The foot of a travelling column gets knocked by hands and labware. We want a second skin round the lowest part of its cover, on the rear and both sides, at least 75 mm high.

The cover is a painted tube, 60 mm wide and 50 mm deep, with 2 mm outer corner radii and a 2 mm wall. It stands on the carriage, which is our zero height. Behind its left wall is the mast, with two M3 threads 9 mm behind the cover's front face, at heights 15 and 70 mm; the cover has holes there. The front must stay open for leads and a hood as wide as the cover.

The skin may stand out up to 4 mm at the sides and rear. It should slide on from behind with the cover in place, and come off the same way. Thirty a year, in a laboratory with daily wiping.

Sliding on from behind and leaving the front open means a U, and a U at thirty a year is a laser-cut blank with two bends. I use 1.5 mm 5052, which bends well at a 1.5 mm inside radius and clears the cover's 2 mm corners. Powder coating stands the wiping.

A U bent to exactly 60 mm inside might not go on, since bends scatter and paint adds thickness. The inside is therefore 60.8 mm. All 0.8 mm of that room is on the right: the left leg carries the screws and has to lie flat on the cover.

The legs end level with the cover's front face, so the hood and leads stay clear. The sleeve is 85 mm high, which leaves 15 mm above the upper screw. Two 3.4 mm holes take M3 screws, which go on through the cover into the mast and hold both.

The model, in CadQuery:

```python
"""Foot sleeve.

z is the height above the bench; the carriage, zero in the brief, lies at z = 155.
y runs from the rear to the front, and left, as seen from behind, is -x.
"""

import cadquery as cq

CLEAR = {2: 2.4, 2.5: 2.9, 3: 3.4, 4: 4.5, 5: 5.5}  # ISO 273 medium
NECK_Z = (132.5, 155)
COLUMN_W = 60
COLUMN_Y = (4, 54)
SLEEVE_T, SLEEVE_TOP = 1.5, 240
SLEEVE_X = (-COLUMN_W / 2 - SLEEVE_T, COLUMN_W / 2 + SLEEVE_T + 0.8)  # room for the bends' scatter and the paint
SLEEVE_SCREWS = [(45, 170), (45, 225)]  # y, z
BEND_R = 1.5


def block(xs, ys, zs, bend):
    """A block between the given limits, its two upright rear edges rounded."""
    return (
        cq.Workplane("XY", origin=(xs[0], ys[0], zs[0]))
        .box(xs[1] - xs[0], ys[1] - ys[0], zs[1] - zs[0], centered=False)
        .edges("|Z and <Y")
        .fillet(bend)
    )


def channel(across, along, heights, thick):
    """Sheet bent to a U: its back lies at along[0] and its legs end at along[1]."""
    outside = block(across, along, heights, BEND_R + thick)
    inside = block(
        (across[0] + thick, across[1] - thick), (along[0] + thick, along[1]), heights, BEND_R
    )
    return outside.cut(inside)


sleeve = channel(SLEEVE_X, (COLUMN_Y[0] - SLEEVE_T, COLUMN_Y[1]), (NECK_Z[1], SLEEVE_TOP), SLEEVE_T)

screw_holes = (
    cq.Workplane("YZ", origin=(SLEEVE_X[0], 0, 0))
    .pushPoints(SLEEVE_SCREWS)
    .circle(CLEAR[3] / 2)
    .extrude(SLEEVE_T)
)

result = sleeve.cut(screw_holes)
```
